- Two gripper fingers must swing as mirror images. Each turns with one of these, and both must be the same part: 40 a year.
- Datum: inner face of the gripper's side plate, on the finger's fixed 8 mm pin. The opposite plate is 48 mm away; the pins are 43.5 mm apart.
- Bearings: two pressed-in bushes, 10 mm outside, 12 mm long, one at each end.
- Finger: from 12 to 36 mm, with an 18.3 mm hole narrowed to 14.3 mm by two flats; bonded on.
- Drive sector, on one finger only: a rectangular hole, 14.04 x 18.04 mm, from 36 mm on.
- Guard: leaves the teeth 9.2 mm from the side plate and 24.5 mm round the pin.
- Torque: 18.3 N m from the sector, of which 9.2 N m passes on to the other finger; twice that at peak. Swing about 30°.
- Light grease, indoors.

The pins' distance fixes the pitch diameter at 43.5 mm: 29 teeth of module 1.5. The odd count is deliberate. With a tooth on one side of the pin there is a gap opposite, so two identical gears mesh with their flats parallel.

The teeth carry 9.2 / 0.02175 = 423 N. On a face 8 mm wide that is 423 / (8 x 1.5 x 0.35) = 101 MPa, and about 200 at peak, which hardened C45 bears. The 46.5 mm tip diameter stays inside the guard.

Gear and sleeve are one piece, so no joint can slip between them. A 22 mm collar stops the finger in its place. It is smaller than the tooth roots, so the hob runs out over it. Beyond it the 18 mm sleeve has flats 14 mm apart, which leave 2 mm of wall round the 10 mm bore. The sleeve ends just short of the far plate, for play.

The model, in CadQuery:

```python
"""Finger gear. z = 0 is its toothed end, 0.2 mm off the side plate's inner face; the sleeve points to the opposite plate."""

import math
import cadquery as cq

SIDES = (-1, 1)
EDGE = 0.5  # lead-in chamfer
GEAR_MODULE, GEAR_TEETH, GEAR_WIDE, GEAR_BACKLASH = 1.5, 29, 8, 0.1  # keeps the fingers in step
HAND_BASE = (76, 48, 18)
HAND_SLEEVE, HAND_COLLAR, HAND_FLATS = 18, 22, 14
FINGER_BUSH = 10
FINGER_WIDE = 24

INSIDE = HAND_BASE[1] / 2  # the cheeks' inner faces


def gear_outline(teeth, module):
    """Involute teeth of 20 degrees, the first on +X."""
    pitch, pressure = module * teeth / 2, math.radians(20)
    base, root, tip = pitch * math.cos(pressure), pitch - 1.25 * module, pitch + module
    half, start = (math.pi * module / 2 - GEAR_BACKLASH) / (2 * pitch) + math.tan(pressure) - pressure, max(base, root)

    def polar(r, angle):
        return r * math.cos(angle), r * math.sin(angle)

    def flank(r, tooth, side):
        roll = math.acos(min(base / r, 1))
        return polar(r, 2 * math.pi * tooth / teeth + side * (half - math.tan(roll) + roll))

    radii = [start + (tip - start) * n / 4 for n in range(5)]
    outline = cq.Workplane("XY").moveTo(*flank(root, 0, -1))
    for k in range(teeth):
        if root < base:
            outline = outline.lineTo(*flank(base, k, -1))
        outline = (
            outline.spline([flank(r, k, -1) for r in radii[1:]], includeCurrent=True)
            .threePointArc(polar(tip, 2 * math.pi * k / teeth), flank(tip, k, 1))
            .spline([flank(r, k, 1) for r in radii[-2::-1]], includeCurrent=True)
        )
        if root < base:
            outline = outline.lineTo(*flank(root, k, 1))
        outline = outline.threePointArc(polar(root, 2 * math.pi * (k + 0.5) / teeth), flank(root, k + 1, -1))
    return outline.close()


SLEEVE_END, FINGER_SEAT = 2 * INSIDE - 0.4, INSIDE - 0.2 - FINGER_WIDE / 2

sleeve = cq.Workplane("XY").circle(HAND_SLEEVE / 2).extrude(SLEEVE_END).faces(">Z").edges().chamfer(EDGE)
collar = cq.Workplane("XY").circle(HAND_COLLAR / 2).extrude(FINGER_SEAT)
flats = (
    cq.Workplane("XY", origin=(0, 0, FINGER_SEAT))
    .pushPoints([(side * (HAND_FLATS / 2 + 2), 0) for side in SIDES])
    .rect(4, HAND_SLEEVE)
    .extrude(SLEEVE_END)
)
bore = cq.Workplane("XY", origin=(0, 0, -1)).circle(FINGER_BUSH / 2).extrude(SLEEVE_END + 2)

gear = (
    gear_outline(GEAR_TEETH, GEAR_MODULE)
    .extrude(GEAR_WIDE)  # an odd count, so that two like gears mesh
    .union(collar)
    .union(sleeve)
    .cut(bore)
    .cut(flats)
)

result = gear
```
